If the current fails, a fitter must be able to shift a solenoid valve by pressing a rod against a captive pin in the end of its oil-filled steel tube. The tube's inner floor has a recess 10 mm across and 2 mm deep, from which a 6 mm bore, with a lead-in cone 1 mm long, runs to the outer end, 18 mm from the floor; at rest nothing may stand inside the floor, where the steel armature can touch, or outside the tube's end, where it could be knocked. Pressed, the pin moves 6.7 mm inward and pushes the armature with up to 60 N, against tank oil that may stand at 80 bar, 100 bar on test, and must not leak; 4,000 are needed a year.

Tank pressure drives the pin outward with 28.3 mm² × 8 MPa = 226 N, so it needs a head that can't pass the bore. The head is 9 mm across and 2 mm thick and fills the depth of the recess. The whole pin is 18 mm long, flush at both ends.

It is turned from brass C360, which slides well in a steel bore and isn't held by the magnetised armature. The shank is 5.94 mm, 0.06 mm less than the bore.

A groove, 2.2 mm wide with a 3.7 mm root, holds an O-ring of 1.5 mm cord and squeezes it to 1.15 mm. It starts 12.5 mm from the head's inner face. After 6.7 mm of travel it is still 5.8 mm from the floor, and the lead-in cone ends at 3 mm, so the ring never leaves the bore.

The groove's root is the weakest section: 226 + 60 = 286 N on 10.8 mm² is 27 MPa.

The model, in FreeCAD:

```python
"""Override pin."""

import FreeCAD as App
import Part
from FreeCAD import Vector

PILOT_STROKE = 3
TUBE_END = 72
POLE_Z = 20
ARMATURE_L = 27
BUSH_OUT = 0.3
ARMATURE_Z, FLOAT = POLE_Z + BUSH_OUT + PILOT_STROKE, PILOT_STROKE + 0.7  # the idle armature stays clear of its tube's floor
FLOOR_Z = ARMATURE_Z + ARMATURE_L + FLOAT
OVERRIDE_D = 6
OVERRIDE_PLAY = 0.06
OVERRIDE_HEAD = (9, 2)
OVERRIDE_GROOVE = (3.7, 12.5, 14.7)


def rod(d, start, end):
    """A cylinder along z."""
    return Part.makeCylinder(d / 2, end - start, Vector(0, 0, start))


root, start, stop = OVERRIDE_GROOVE
end = TUBE_END - FLOOR_Z
tip = rod(OVERRIDE_D - OVERRIDE_PLAY, stop, end)
tip = tip.makeChamfer(0.5, [e for e in tip.Edges if e.CenterOfMass.z > end - 0.01])
part = tip.multiFuse([
    rod(root, start, stop),
    rod(OVERRIDE_D - OVERRIDE_PLAY, 0, start),
    rod(OVERRIDE_HEAD[0], 0, OVERRIDE_HEAD[1]),
])

result = part.removeSplitter()
Part.show(result)
```
